- Ring that holds two fixed blade discs of a turbomolecular pump apart, round a 100 mm rotor row at 50,000 rpm. The tip gap is to be 0.7 mm.
- Heights start on the lower disc's upper face. The next disc rests at 8.5 mm, within 0.02 mm, because this height sets blade gaps of about 1 mm.
- Discs: 0.5 mm sheet, 106.7 mm across, each in two loose halves.
- The ring below ends under its disc in a spigot 106.94 mm across and 4 mm high.
- The ring above has a skirt of 107 mm bore that comes down to 7 mm.
- The housing, with a 110 mm bore, is lowered over the finished stack and clamps it endwise. The stack must already stand centred.
- Gas creeping up behind the rings must get back to the blades.
- If the rotor breaks, ring and housing together keep the pieces inside.
- High vacuum; 1,000 a year.

Each ring has to centre itself on the one below and keep two loose disc halves together. So this one has a skirt at the bottom and a neck at the top.

The skirt is 2 mm deep with a 107 mm bore. It surrounds the 0.5 mm disc and still laps 1.5 mm over the spigot below, with 0.06 mm of play. The neck is 106.94 mm across and 4 mm high, for the next skirt. The body is 109.94 mm across, which lets the housing slide over it.

The 101.4 mm bore gives the tip gap and leaves faces that grip about 2.6 mm of each disc's rim. The wall is 4.3 mm, and 2.8 mm at the neck; with the housing, its hold on a broken rotor is still to be tested.

Two opposite 2 mm holes return the gas. They sit in the 2.5 mm of neck that the upper skirt leaves open.

It is turned from aluminium 6061 tube, with skirt and disc seat cut in one chucking.

The part in FreeCAD (millimetres):

```python
"""Upper spacer."""

import FreeCAD as App
import Part
from FreeCAD import Vector
from math import cos, radians, sin

SLIP = 0.06  # play of a spigot in its bore
PITCH = 9
ROTOR_D = 100
TIP_GAP = 0.7
STACK_D, STACK_BORE = 110, ROTOR_D + 2 * TIP_GAP
NEST_D, NEST_SKIRT, NEST_NECK = 107, 2, 4
SHEET = 0.5
RETURN_HOLE, RETURN_DROP = 2, (NEST_NECK + NEST_SKIRT + SHEET) / 2 - SHEET
SKIRT_BORE = [(NEST_D, -NEST_SKIRT, 0.3), (NEST_D, 0), (STACK_BORE, 0)]
VENT_ANGLE = 70


def section(outline):
    """Half the section of a turned piece, with the chamfers cut."""
    outside, inside = outline
    loop = outside + inside[::-1]
    corners = [Vector(d / 2, 0, z) for d, z, *_ in loop]
    points = []
    for i, (_, _, *size) in enumerate(loop):
        here, neighbours = corners[i], (corners[i - 1], corners[(i + 1) % len(loop)])
        if size:
            points += [here + (other - here).normalize() * size[0] for other in neighbours]
        else:
            points.append(here)
    return Part.Face(Part.makePolygon(points + points[:1]))


def spacer_outline():
    """z = 0 is the face that rests on a disc."""
    top = PITCH - SHEET
    return ([(STACK_D - SLIP, -NEST_SKIRT, 0.3), (STACK_D - SLIP, top - NEST_NECK, 0.3), (NEST_D - SLIP, top - NEST_NECK),
             (NEST_D - SLIP, top, 0.2)], [*SKIRT_BORE, (STACK_BORE, top)])


def return_holes():
    holes = []
    for turn in (0, 180):
        angle = radians(VENT_ANGLE + turn)
        outward = Vector(cos(angle), sin(angle), 0)
        start = outward * (NEST_D / 2) + Vector(0, 0, PITCH - SHEET - RETURN_DROP)
        holes.append(Part.makeCylinder(RETURN_HOLE / 2, NEST_D - STACK_BORE, start, outward * -1))
    return holes


def make_spacer():
    spacer = section(spacer_outline()).revolve(Vector(0, 0, 0), Vector(0, 0, 1), 360)
    return spacer.cut(return_holes())


result = make_spacer()
Part.show(result)
```
